This is the fixed part of a drone's direct-drive rotor motor: it carries the shaft's bearings and the stator on the arm. 4,800 a year. Datum: motor axis at the arm's centreline height; x outward.

- Arm mount: flat table at z = 26, reaching y = ±40; M4 screws from below at (±20, ±35).
- Two 6002 bearings, 32 × 9 mm, with lower faces at z = 30.5 and 60. A circlip goes under the lower one.
- Stator: bore 70 mm, 22 high, standing at z = 49, bonded on.
- The rotating bell, 121 mm across, begins at z = 47.
- Three 5.5 mm phase leads leave toward −x, at y = 0 and ±12, with their centres at about z = 41.5.
- Loads: 320 N of thrust, 17 N m of torque.
- Cooling air must enter from below, and hose water must run out.

Bearings and stator must share one axis, or the air gap varies as the motor turns. The base is therefore one A380 die casting, with the bearing bore turned first and the stator's seat turned from it.

The bonded seat is 70 mm across and 22 high, so 17 N m shears the glue at only 0.1 MPa. Four M4 screws, about 40 mm from the axis, take 105 N each. Six ribs join the bearing hub to the stator's ring.

The outer dish ends at z = 46, 1 mm below the bell. It has 21 air slots and a wide notch for the phase leads.

A dish holds water, so a slot under each rib drains the wells beside it. A gutter in the mounting face joins the six slots. All reach 42.5 mm from the axis; two of them pass the table's 40 mm edge, and let the water fall clear.

The part in build123d (millimetres):

```python
"""Motor base."""

import functools
import math
from build123d import *

MOUNT_TOP = 26
BELL_D = 121
STATOR_BORE = 70
STATOR_Z = 49
BEARING_D = 32
BEARING_W = 9
BEARING_SEAT = BEARING_D + 0.02
BEARING_Z = (30.5, 60)
HUB_TOP = 71
BEARING_TOP = BEARING_Z[1] + BEARING_W
BASE_SCREWS = [(x, y) for x in (-20, 20) for y in (-35, 35)]
CUT = Mode.SUBTRACT


def tan(degrees):
    return math.tan(math.radians(degrees))


def several(things):
    return things if isinstance(things, list) else [things]


def pin(at, way, d, length, draft=0, mode=Mode.ADD):
    """Round bosses or holes from one place or a list of them; d holds at the start, and narrows by the draft."""
    planes = [Plane(Vector(p), z_dir=Vector(way)) for p in several(at)]
    add([Solid.make_cone(d / 2, d / 2 - length * tan(draft), length, p) if draft else Solid.make_cylinder(d / 2, length, p) for p in planes], mode=mode)


def turned(profile, mode=Mode.ADD):
    """Revolves (radius, z) or (radius, z, corner radius) points about Z."""
    with BuildSketch(Plane.XZ, mode=Mode.PRIVATE) as section:
        Polygon(*[p[:2] for p in profile], align=None)
        for r, z, *radius in profile:
            if radius:
                fillet(section.vertices().sort_by_distance((r, z, 0))[0], *radius)
    revolve(section.sketch, Axis.Z, mode=mode)


def outline(points, radius=0):
    """A face from (x, y) or (x, y, corner radius) points."""
    if sum(a[0] * b[1] - b[0] * a[1] for a, b in zip(points, [*points[1:], points[0]])) < 0:
        points = points[::-1]
    with BuildSketch(mode=Mode.PRIVATE) as sketch:
        Polygon(*[p[:2] for p in points], align=None)
        for p in points:
            if r := (p[2] if len(p) > 2 else radius):
                fillet(sketch.vertices().sort_by_distance((*p[:2], 0))[0], r)
    return sketch.sketch.face()


def rectangle(x0, x1, y0, y1, radius=0):
    return outline([(x0, y0), (x1, y0), (x1, y1), (x0, y1)], radius)


def pad(faces, planes, height, draft=0, mode=Mode.ADD):
    """Extrudes faces from planes, along their normal or against it; they narrow by the draft."""
    flats = [f if height > 0 else f.mirror(Plane.XZ) for f in several(faces)]
    solids = [Solid.extrude_taper(f if f.normal_at().Z > 0 else -f, (0, 0, abs(height)), draft) if draft else Solid.extrude(f, (0, 0, abs(height))) for f in flats]
    ways = [p if height > 0 else Plane(p.origin, p.x_dir, -p.z_dir) for p in several(planes)]
    add([solid.moved(Location(way)) for way in ways for solid in solids], mode=mode)


def around(z, count, first=0):
    """Planes at height z, turned in even steps about Z."""
    return [level(z).rotated((0, 0, first + 360 * k / count)) for k in range(count)]


def level(z):
    return Plane.XY.offset(z)


PHASE_GATE, PHASE_FLOOR = 16, 35                # half the width of the phase leads' notch, and the height of its sill
BORE_CLIP_GROOVE = 33.7
BASE_CONE = [(45.5, MOUNT_TOP), (46.5, 33), (BELL_D / 2 - 0.5, 42), (BELL_D / 2, 46)]
VENT, VENTS = [(48.5, -4.6), (56.3, -5.6), (56.3, 5.6), (48.5, 4.6)], 24
BASE_RIBS, FIRST_RIB = 6, 30
DRAIN_R, DRAIN_W, DRAIN_H, DRAIN_DRAFT = (26, 42.5), 10, 5, 5   # a slot under each rib drains the wells beside it and the trough under the windings
GUTTER_R, GUTTER_W, GUTTER_H = 34.5, 4, 2       # a gutter joins the slots, and the two that overhang the mount's table let the water out


def base_drains():
    """The slots and the gutter that are cored into the base's mounting face."""
    inner, outer, lean = GUTTER_R - GUTTER_W / 2, GUTTER_R + GUTTER_W / 2, GUTTER_H * tan(2 * DRAIN_DRAFT)
    with BuildPart(mode=Mode.PRIVATE) as drains:
        turned([(inner, MOUNT_TOP), (outer, MOUNT_TOP), (outer - lean, MOUNT_TOP + GUTTER_H, 1), (inner + lean, MOUNT_TOP + GUTTER_H, 1)])
        pad(rectangle(*DRAIN_R, -DRAIN_W / 2, DRAIN_W / 2, 1.5), around(MOUNT_TOP, BASE_RIBS, FIRST_RIB), DRAIN_H, DRAIN_DRAFT)
    return drains.part


@functools.cache
def base_casting():
    """A vented dish with the bearing hub and the stator's seat."""
    floor, lip, seat = MOUNT_TOP + 3, BEARING_TOP, STATOR_BORE / 2
    with BuildPart(mode=Mode.PRIVATE) as base:
        turned([(15.6, MOUNT_TOP), *BASE_CONE, (57.5, 46), (57, 43.5, 1.5), (43.5, 35), (43, floor, 1), (37.8, floor, 1), (37.2, STATOR_Z + 0.4), (seat + 0.7, STATOR_Z + 0.4), (seat + 0.4, HUB_TOP),
                (32.5, HUB_TOP), (31.4, floor, 1), (20.8, floor, 1), (19.7, HUB_TOP), (13.2, HUB_TOP), (13, lip - 0.4), (14.9, lip - 0.4)])
        pad(outline(VENT), around(46, VENTS, 180)[2:-1], -15, 1.5, CUT)
        pad(rectangle(-BELL_D / 2 - 4, -44, -PHASE_GATE, PHASE_GATE, 1.5), level(46), PHASE_FLOOR - 46, 1.5, CUT)
        pad(rectangle(19, 33, -1.9, 1.9), around(floor - 1, BASE_RIBS, FIRST_RIB), 30, 1.5)
        pin([(x, y, floor - 1) for x, y in BASE_SCREWS], (0, 0, 1), 9, 7, 2)
        add(base_drains(), mode=CUT)
    return base.part


lip, seat, clip = BEARING_TOP, STATOR_BORE / 2, BEARING_Z[0]
r = BEARING_SEAT / 2
with BuildPart() as base:
    add(base_casting())
    turned([(0, MOUNT_TOP), (r + 0.5, MOUNT_TOP), (r, MOUNT_TOP + 0.5), (r, clip - 1.3), (BORE_CLIP_GROOVE / 2, clip - 1.3), (BORE_CLIP_GROOVE / 2, clip), (r, clip), (r, lip), (0, lip)], CUT)
    turned([(seat - 0.5, HUB_TOP), (seat, HUB_TOP - 0.5), (seat, STATOR_Z), (40, STATOR_Z), (40, HUB_TOP)], CUT)
    pin([(x, y, MOUNT_TOP) for x, y in BASE_SCREWS], (0, 0, 1), 4, 9, mode=CUT)

result = base.part
```
